A status lamp sits on a circuit board inside a wipe warmer's cover, and the user should see it through the roof, but only when it is lit. Please design the lens; we need 60,000 a year.

Take the underside of the roof, at the opening's centre, as datum. The roof is ABS, 2.2 mm thick. Its opening is a slot with round ends, 11 x 6 mm. The board's upper face lies 8.8 mm below the datum with the lamp on the centre line; leave 1.5 mm above the board for the lamp. Two screw bosses, 6 mm across, stand 16 mm to one side of the slot's centre and 11.5 mm either way along it.

The top is wiped with a wet cloth every day, so no water may pass, and nothing may stand above the roof.

Sealing and fixing can be one step if the lens welds to the roof, so I choose clear ABS, the roof's own plastic family. A smoked tint hides the lamp until it lights.

The plug is 10.7 x 5.7 mm, 0.15 mm clear all round, and 2.2 mm high, so it ends flush outside. A flange of 16 x 11 mm, 1.2 mm thick, lies under the roof and gives a weld land about 2.5 mm wide round the slot. The weld is ultrasonic, and a flat land would give it nothing to melt first, so the joint couldn't be relied on to keep water out. An unbroken ridge therefore runs round the plug, along the middle of the land on the flange's upper face, 0.4 mm high and 0.8 mm wide at its foot. Spread over the land, it melts to a film about 0.06 mm thick, which leaves the plug that little below the roof's top and never above it.

The lamp is nearly 9 mm down, where its light would spread inside the cover. A light guide, 9 x 2.6 mm at its root and tapering for draft, reaches down to 1.6 mm above the board; the weld's film takes 0.06 mm of that, which still leaves the lamp its 1.5 mm.

It is injection moulded and gated on the flange's edge, where the mark stays hidden.

The model, in CadQuery:

```python
"""Indicator lens."""

import math
import cadquery as cq

TOP = 119
DRAFT = 1
WALL = 2.2
LENS = (11, 6)
FLANGE_T = 1.2
RIDGE_W = 0.8
RIDGE_H = 0.4
BOARD_T = 1.6
BOARD_Z = 106.4
ROOF = TOP - WALL
BOARD_TOP = BOARD_Z + BOARD_T


def tan(degrees):
    return math.tan(math.radians(degrees))


def grown(size, by):
    return size[0] + 2 * by, size[1] + 2 * by, size[2] + by


def pad(size, z0, z1, draft=DRAFT):
    """A block of size (x, y, corner radius) at z0 that narrows toward z1."""
    sections = []
    for z, by in ((z0, 0), (z1, -abs(z1 - z0) * tan(draft))):
        x, y, radius = grown(size, by)
        section = cq.Sketch().rect(x, y).vertices().fillet(radius).reset()
        sections.append(section.moved(cq.Location(cq.Vector(0, 0, z))))
    return cq.Workplane("XY").placeSketch(*sections).loft(ruled=True)


flange = (
    cq.Workplane("XY", origin=(0, 0, -FLANGE_T))
    .box(LENS[0] + 5, LENS[1] + 5, FLANGE_T, centered=(True, True, False))
    .edges("|Z")
    .fillet(3)
)
lens = cq.Workplane("XY").slot2D(LENS[0] - 0.3, LENS[1] - 0.3).extrude(WALL)
middle = (LENS[0] + 2.5, LENS[1] + 2.5, 3)  # of the weld land
ridge = (  # melts in the ultrasonic weld
    pad(grown(middle, RIDGE_W / 2), 0, RIDGE_H, 43)
    .cut(pad(grown(middle, -RIDGE_W / 2), 0, RIDGE_H, -43))
)

result = (
    flange
    .union(lens)
    .union(ridge)
    .union(pad((LENS[0] - 2, 2.6, 1), -FLANGE_T, BOARD_TOP + 1.6 - ROOF))  # light guide down to the status lamp
)
```
